On a hand-cranked chest spreader, this arm travels along a hardened toothed bar and pushes one side of the wound outward. The bar is 20.5 x 6 mm with teeth every 8 mm; taking its toothed edge and mid-thickness as datum, a pinion drops in from above on an axis 0.6 mm inside that edge, with 13.9 mm journals between 3.7 and 6.5 mm above and below the middle, an 18 mm flange on top, and two drive pins that push on the bar in turn, up to 4.6 mm inside that edge. The wound edge, up to 15 mm thick, loads the arm with 470 N at 140 mm from the toothed edge, over at least 45 mm of length, and the blade must meet its opposite number 12.5 mm in front of the arm's inner face. Friction has to stay low enough for a hand crank, the arm must wind off the bar for washing and 134 °C steam, and we need 1,500 a year.

The load's 64 N·m about the pushing pin tries to cock the arm on the bar, so guide length matters most. The housing is 53 mm long; allowing for its chamfered mouths and the 8 mm tooth spacing, it bears over at least 44 mm, with 1,450 N at each end before friction. Those tooth tips would gall soft steel, so the arm is 420, investment cast in one with its blade, then hardened.

The passage, 20.65 x 6.15 mm, gives 0.15 mm of play. It is too narrow to core, so it is milled from both ends and broached, with 0.5 mm chamfers to lead the teeth in. The 14 mm bore crosses it at mid-length, through both 3.4 mm walls, to hold both journals. The housing reaches 15 mm past the teeth, which leaves 8.6 mm of metal outside the bore.

The arm thins from 13 to 5 mm. Its 55 mm blade, 3 mm thick, curls back under it to trap the wound edge.

The model, in FreeCAD:

```python
"""Sliding arm."""

import math

import FreeCAD as App
import Part
from FreeCAD import Vector

RACK_W = 20.5
RACK_T = 6
ARM_W = 21
ARM_T = 13
HEEL = 15
TAPER_FROM = 45  # the underside rises from here to the bend
BEND_AT = 100
BEND_R = 80
DROOP = 5
NOSE_L = 68
NOSE_T = 5
NOSE_R = 4
EDGE_R = 1
HOUSING_L = 53
HOUSING_W = 46
PASSAGE_PLAY = 0.15
PASSAGE_W, PASSAGE_T = RACK_W + PASSAGE_PLAY, RACK_T + PASSAGE_PLAY
PASSAGE_R = 0.5
MOUTH = 0.5  # leads the rack and each tooth tip into the housing
BORE_D = 14
BORE_X = HOUSING_L / 2
BORE_Y = -0.6  # at rest the pins lie on the rounding of the tooth tips, in a shallow notch that holds the load
BLADE_L = 55
BLADE_OUT = 12.5
BLADE_T = 3
CURL_R = 9.5
BELLY_R = 24
BELLY_ANGLE = 80  # the lip ends under the arm
LIP_R = 6
ROOT_R = 2.5
BREAK = 0.3
NOSE = App.Placement(Vector(0, -BEND_AT, ARM_T / 2), App.Rotation(Vector(1, 0, 0), DROOP))
TIP_PLANE = NOSE * App.Placement(Vector(0, -NOSE_L, 0), App.Rotation(Vector(1, 0, 0), 90))


def nearest_edge(shape, point):
    return min(shape.Edges, key=lambda edge: edge.CenterOfMass.distanceToPoint(point))


def sharp_edges(part):
    """The edges at which two faces meet at an angle."""
    def is_sharp(edge):
        point = edge.valueAt((edge.FirstParameter + edge.LastParameter) / 2)
        a, b = (
            face.normalAt(*face.Surface.parameter(point))
            for face in part.ancestorsOfType(edge, Part.Face)
        )
        return math.degrees(a.getAngle(b)) > 10
    return [edge for edge in part.Edges if is_sharp(edge)]


def bend(before, corner, after):
    """The arc that rounds a corner of the arm's side."""
    a = (before - corner).normalize()
    b = (after - corner).normalize()
    half = a.getAngle(b) / 2
    reach = BEND_R / math.tan(half)
    middle = corner + (a + b).normalize() * (BEND_R / math.sin(half) - BEND_R)
    return Part.Arc(corner + a * reach, middle, corner + b * reach)


def on_belly(radius, angle):
    angle = math.radians(180 + angle)
    return Vector(BELLY_R - BLADE_OUT + radius * math.cos(angle), -CURL_R + radius * math.sin(angle), 0)


def make_arm(housing=False):
    """Arm and blade in one, as cast, before mirroring: the arm lies toward +x, and the blade bulges toward -x."""
    nose = [
        NOSE.multVec(Vector(0, y, z))
        for y, z in ((0, 0), (-NOSE_L, 0), (-NOSE_L, -NOSE_T), (0, -NOSE_T))
    ]
    taper = Vector(0, -TAPER_FROM, -ARM_T / 2)
    heel_top = Vector(0, HEEL, ARM_T / 2)
    heel_bottom = Vector(0, HEEL, -ARM_T / 2)
    top_bend = bend(heel_top, nose[0], nose[1])
    under_bend = bend(nose[2], nose[3], taper)
    taper_bend = bend(nose[3], taper, heel_bottom)
    side = [
        Part.LineSegment(heel_top, top_bend.StartPoint),
        top_bend,
        Part.LineSegment(top_bend.EndPoint, nose[1]),
        Part.LineSegment(nose[1], nose[2]),
        Part.LineSegment(nose[2], under_bend.StartPoint),
        under_bend,
        Part.LineSegment(under_bend.EndPoint, taper_bend.StartPoint),
        taper_bend,
        Part.LineSegment(taper_bend.EndPoint, heel_bottom),
        Part.LineSegment(heel_bottom, heel_top),
    ]
    arm = Part.Face(Part.Wire([curve.toShape() for curve in side])).extrude(Vector(ARM_W, 0, 0))

    inner_r = BELLY_R - BLADE_T
    inner_curl_r = CURL_R - NOSE_T
    outer_end, inner_end = on_belly(BELLY_R, BELLY_ANGLE), on_belly(inner_r, BELLY_ANGLE)
    outer_curl = Vector(CURL_R - BLADE_OUT, -CURL_R, 0)
    inner_curl = Vector(BLADE_T - BLADE_OUT + inner_curl_r, -CURL_R, 0)
    diagonal = Vector(-math.sqrt(0.5), math.sqrt(0.5), 0)

    top = Vector(0, 0, 0)
    curl_start = Vector(CURL_R - BLADE_OUT, 0, 0)
    outer_start = Vector(-BLADE_OUT, -CURL_R, 0)
    inner_start = Vector(BLADE_T - BLADE_OUT, -CURL_R, 0)
    curl_end = Vector(BLADE_T - BLADE_OUT + inner_curl_r, -NOSE_T, 0)
    bottom = Vector(0, -NOSE_T, 0)
    profile = [
        Part.LineSegment(top, curl_start),
        Part.Arc(curl_start, outer_curl + diagonal * CURL_R, outer_start),
        Part.Arc(outer_start, on_belly(BELLY_R, BELLY_ANGLE / 2), outer_end),
        Part.LineSegment(outer_end, inner_end),
        Part.Arc(inner_end, on_belly(inner_r, BELLY_ANGLE / 2), inner_start),
        Part.Arc(inner_start, inner_curl + diagonal * inner_curl_r, curl_end),
        Part.LineSegment(curl_end, bottom),
        Part.LineSegment(bottom, top),
    ]
    blade = Part.Face(Part.Wire([curve.toShape() for curve in profile])).extrude(Vector(0, 0, -BLADE_L))
    blade.Placement = TIP_PLANE
    arm = arm.fuse(blade).removeSplitter()

    if housing:
        block = Part.makeBox(HOUSING_L, HOUSING_W, ARM_T, Vector(0, HEEL - HOUSING_W, -ARM_T / 2))
        arm = arm.fuse(block).removeSplitter()
        arm = arm.makeFillet(EDGE_R, [nearest_edge(arm, Vector(ARM_W, HEEL - HOUSING_W, 0))])

    def on_blade(x, y, z):
        return nearest_edge(arm, TIP_PLANE.multVec(Vector(x, y, z)))

    lip = (outer_end + inner_end) * 0.5
    arm = arm.makeFillet(ROOT_R, [on_blade(0, -NOSE_T / 2, -BLADE_L)])
    arm = arm.makeFillet(NOSE_R, [on_blade(ARM_W, -NOSE_T / 2, 0)])
    arm = arm.makeFillet(LIP_R, [on_blade(lip.x, lip.y, 0), on_blade(lip.x, lip.y, -BLADE_L)])
    return arm.makeFillet(EDGE_R, sharp_edges(arm))


def make_passage():
    passage = Part.makeBox(
        HOUSING_L, PASSAGE_W, PASSAGE_T,
        Vector(-HOUSING_L, -RACK_W / 2 - PASSAGE_W / 2, -PASSAGE_T / 2),
    )
    return passage.makeFillet(
        PASSAGE_R, [edge for edge in passage.Edges if edge.BoundBox.XLength > HOUSING_L / 2]
    )


machined = True

arm = make_arm(housing=True).mirror(Vector(0, 0, 0), Vector(1, 0, 0))
if machined:
    # through both walls
    arm = arm.cut(Part.makeCylinder(BORE_D / 2, 2 * ARM_T, Vector(-BORE_X, BORE_Y, -ARM_T)))
    arm = arm.makeChamfer(
        BREAK, [nearest_edge(arm, Vector(-BORE_X, BORE_Y, z)) for z in (-ARM_T / 2, ARM_T / 2)]
    )
    arm = arm.cut(make_passage())  # guides the rack
    near_mouth, far_mouth = (
        App.BoundBox(
            x - 0.1, -RACK_W / 2 - PASSAGE_W / 2 - 0.1, -PASSAGE_T / 2 - 0.1,
            x + 0.1, -RACK_W / 2 + PASSAGE_W / 2 + 0.1, PASSAGE_T / 2 + 0.1,
        )
        for x in (0, -HOUSING_L)
    )
    arm = arm.makeChamfer(
        MOUTH,
        [
            edge for edge in arm.Edges
            if near_mouth.isInside(edge.CenterOfMass) or far_mouth.isInside(edge.CenterOfMass)
        ],
    )

result = arm
Part.show(result)
```
